- Five push keys for setting a motor drive, used now and then by a fitter's finger.
- Datum: centre of the upper middle key, on the panel's front face.
- Panel: 2 mm thick, with 7 mm holes at x -10.5, 0 and 10.5 in the upper row, and at x ±5.25 in a row 10.5 mm below.
- Circuit board: front face 8 mm behind the datum. A switch stands behind each hole, its top 3.7 mm behind the datum.
- Room behind the panel: a screw boss begins 15.9 mm to the left, and a display 7 mm above the upper row.
- Room before the panel: a hinged cover, when shut, lies 0.6 mm in front of it and must not touch the keys.
- No fastenings of its own. Keys must not rattle or press a switch at rest.
- Indoor air up to 80 °C. 10,000 a year.

Five loose caps would each need a guide and a spring. One silicone pressing gives all five keys and their return force, and drops in as a single piece.

A 1 mm mat lies against the back of the panel. Three feet, 5 mm long, stand between the keys and reach the circuit board, so panel and board trap the mat without screws. The upper middle key sits between two feet; the other four overhang them, and there the mat bends beside the nearest foot when a key is pressed.

Keys are 6.6 mm across in the 7 mm holes, 0.2 mm clear all round. They stand 0.3 mm proud, with rounded edges, so a finger finds them, and the shut cover still clears them by 0.3 mm. Behind each, a 3 mm nib ends 0.25 mm short of its switch, which keeps the switch free at rest.

The mat follows the two rows, 30.4 mm wide above and 19.9 mm below, and so clears boss and display.

The part in CadQuery (millimetres):

```python
"""Keypad. x runs right from the drive's left side, y back from its front, z up from its bottom; the brief's datum is at (26.5, 3, 147.5)."""

import cadquery as cq

MOULD_DRAFT = 1
DRIVE_W = 53
WALL = 2
PANEL_Y = 3
DISPLAY_Y = 11
KEY_PITCH = 10.5
KEY_ZS = (147.5, 137)
KEY_D = 6.6
KEY_OUT = 0.3
MAT_T = 1
MAT_W = 9.4
SWITCH_H = 4.3
NIB_GAP = 0.25
KEYS = [(DRIVE_W / 2 + k * KEY_PITCH, KEY_ZS[0]) for k in (-1, 0, 1)] + [(DRIVE_W / 2 + k * KEY_PITCH, KEY_ZS[1]) for k in (-0.5, 0.5)]
MAT_FEET = [(DRIVE_W / 2 + k * KEY_PITCH, KEY_ZS[0]) for k in (-0.5, 0.5)] + [(DRIVE_W / 2, KEY_ZS[1])]


def at_y(y):
    """Workplane with u along x and v along z; it faces -y."""
    return cq.Workplane("XZ", origin=(0, y, 0))


back = PANEL_Y + WALL + MAT_T
keypad = at_y(back).pushPoints(KEYS).circle(KEY_D / 2).extrude(MAT_T + WALL + KEY_OUT)
for z in KEY_ZS:
    xs = [x for x, row in KEYS if row == z]
    keypad = keypad.union(
        at_y(back)
        .center((min(xs) + max(xs)) / 2, z)
        .rect(max(xs) - min(xs) + MAT_W, KEY_PITCH + 2 * 0.2)
        .extrude(MAT_T)
        .edges("|Y")
        .fillet(2)
    )
keypad = keypad.faces("<Y").edges().fillet(0.6)

# nibs over the switches
keypad = keypad.union(at_y(back).pushPoints(KEYS).circle(3 / 2).extrude(back + SWITCH_H + NIB_GAP - DISPLAY_Y))

# ZX faces +y, with u along z and v along x
keypad = keypad.union(
    cq.Workplane("ZX", origin=(0, back, 0))
    .pushPoints([(z, x) for x, z in MAT_FEET])
    .circle(2.4 / 2)
    .extrude(DISPLAY_Y - back, taper=MOULD_DRAFT)
)

result = keypad
```
